A wheeled machine base of 850 kg needs a cross beam at its rear that spreads the two rear casters wider than the cabinet. We build 150 a year, one beam each.

Measure across from the machine's centre line, and up from the floor.
- Two lengthwise steel tubes, 80 x 80, butt against the beam's front face, centred 365 to each side, from 140 to 220 high.
- Two caster plates, 110 across and 106 fore and aft, sit under it, centred 450 to each side.
- Each caster pushes up with at most 4.9 kN, at 490 from the centre line.
- A plate 5 thick closes each end. With these the beam may be 1,250 long, and it may be 130 deep fore and aft.
- Indoors and dry; pallet trucks will bump it.

The load is a lever: 4.9 kN acts 125 mm outside the centre of the lengthwise tube, which makes 613 Nm. Box section suits this, since it also resists the twist from casters that stand behind the joint.

I take S235 tube, 80 high to match its neighbours, 100 deep and 5 thick. Its section modulus is about 41,000 mm³, so the stress is 613,000 / 41,000 = 15 MPa. That leaves plenty for knocks.

At 100 deep, the caster plates stand out 3 mm front and back, which gives a weld its seat. The length is 1,090, so each plate ends 40 mm short of the beam's end. The closing plates bring it to 1,100.

It is sawn square from stock and has no holes, because everything joins it by welding. Plain structural steel welds to the other tubes without special care.

The model, in build123d:

```python
"""Rear beam. Box section along z, from 0 at its left end.

z runs across the machine, x up and down, y fore and aft; so "wide" is the beam's height and "high" its depth.
"""

from build123d import *

FRAME_DEPTH = 80
FRAME_WALL = 5
END_CAP = 5
BEAM = 1100
BEAM_WIDTH = 100


def drill(*rows):
    for row in rows:
        depth = row.depth + 0.4 * row.through
        r = max(row.tap, row.d) / 2
        mouth = [(row.sink / 2 + 0.3, 0.3), (r, r - row.sink / 2)] if row.sink else [(r, 0.3)]
        foot = [(r, -row.thread), (row.d / 2, -row.thread), (row.d / 2, -depth)] if row.tap and row.thread < row.depth else [(r, -depth)]
        half = [(0, 0.3), *mouth, *foot, (0, -depth - 0.29 * row.d * row.reamed)]
        tool = Solid.revolve(Face(Wire.make_polygon([(r, 0, z) for r, z in half])), 360, Axis.Z)
        add([tool.moved(place) for place in row.places], mode=Mode.SUBTRACT)


def block(x, y, z0, z1, radius=0, mode=Mode.ADD, at=Location()):
    with BuildSketch(Plane(at * Pos(0, 0, z0))) as sketch:
        RectangleRounded(x, y, radius) if radius else Rectangle(x, y)
    extrude(sketch.sketch, z1 - z0, mode=mode)


def box_radius(section):
    return section[2] + 2 if section[2] < 8 else 3  # rolled steel, as here; the 3 is for thick extruded aluminium, not used for this beam


BEAM_TUBE = (FRAME_DEPTH, BEAM_WIDTH, FRAME_WALL)
BEAM_LENGTH = BEAM - 2 * END_CAP
section = BEAM_TUBE
length = BEAM_LENGTH
holes = ()

wide, high, wall = section
with BuildPart() as tube:
    block(wide, high, 0, length, box_radius(section))
    block(wide - 2 * wall, high - 2 * wall, 0, length, max(box_radius(section) - wall, 0), Mode.SUBTRACT)
    drill(*holes)

result = tube.part
```
